Once a motor's stator is wound, something must close each of its 36 slots so that no wire of 1.32 mm can escape through the mouth toward the rotor, which turns 0.5 mm from the bore. Measured outward from the bore, the mouth is 3.6 mm wide and 1 mm deep, the tooth tips then slope back to a width of 7.8 mm at 2.3 mm, and from there the slot widens slowly and is lined with 0.3 mm film; core and film are 160 and 170 mm long. The piece is pushed in from one end over the wires, sits in an alternating magnetic field at about 120 °C, and is soaked in varnish with the winding; 216,000 a year.

A metal strip here would carry eddy currents in the slot's field, so the wedge is glass-fibre reinforced plastic. Pultruded strip has its fibres lengthwise, which keeps a thin section stiff while it is pushed in. Since the section is constant, each wedge is simply sawn off at 170 mm, level with the ends of the film.

The back is shaped like the underside of the tooth tips and rests against them. Its flat middle covers the 3.6 mm mouth but doesn't enter it, so the wedge stays 1 mm behind the bore and 1.5 mm from the rotor.

Two legs, 0.6 mm thick, run down inside the film, so that wedge and film overlap by 3.2 mm. Without them the overlap would be 1.2 mm, less than the thickness of a wire.

The back is 2.5 mm thick in the middle. Between the legs the section is hollow, 2 mm deep and about 6.4 mm wide, which gives some 13 mm² back to the copper.

The model, in build123d:

```python
"""Slot wedge. x counts outward from the motor's axis, so the bore lies at x = 85; z runs along the slot from the middle of the core."""

import math
from build123d import *

SLOTS = 36
TOOTH_W = 7.4
SLOT_MOUTH = 3.6
TIP_R = 86
LINER_R = 87.3
WEDGE_R = 88.5
WEDGE_LEG_R, WEDGE_LEG_T = 90.5, 0.6
LINER_T = 0.3
LINER_L = 170


def outline(*corners):
    """A face from corners (u, v), or (u, v, radius) where they are rounded."""
    with BuildSketch() as sketch:
        Polygon(*[c[:2] for c in corners], align=None)
        for u, v, radius in [c for c in corners if len(c) == 3]:
            fillet(sketch.vertices().sort_by_distance((u, v, 0))[0], radius)
    face = sketch.face()
    return face if face.normal_at().Z > 0 else -face


def slot_half(r):
    """Half the width of a stator slot between parallel teeth."""
    return r * math.tan(math.pi / SLOTS) - TOOTH_W / 2 / math.cos(math.pi / SLOTS)


def mirrored(*corners):
    return [(u, -v) for u, v in corners] + list(reversed(corners))


TIP_SLOPE = (LINER_R - TIP_R) / (slot_half(LINER_R) - SLOT_MOUTH / 2)
WEDGE_HOLLOW = [(r, slot_half(r) - LINER_T - WEDGE_LEG_T) for r in (WEDGE_LEG_R, WEDGE_R)]
WEDGE = mirrored((TIP_R, SLOT_MOUTH / 2), (LINER_R - TIP_SLOPE * (LINER_T + 0.02), slot_half(LINER_R) - LINER_T - 0.02), (WEDGE_LEG_R, slot_half(WEDGE_LEG_R) - LINER_T), *WEDGE_HOLLOW)

with BuildPart() as wedge:
    with BuildSketch():
        add(outline(*WEDGE))
    extrude(amount=LINER_L / 2, both=True)

result = wedge.part
```
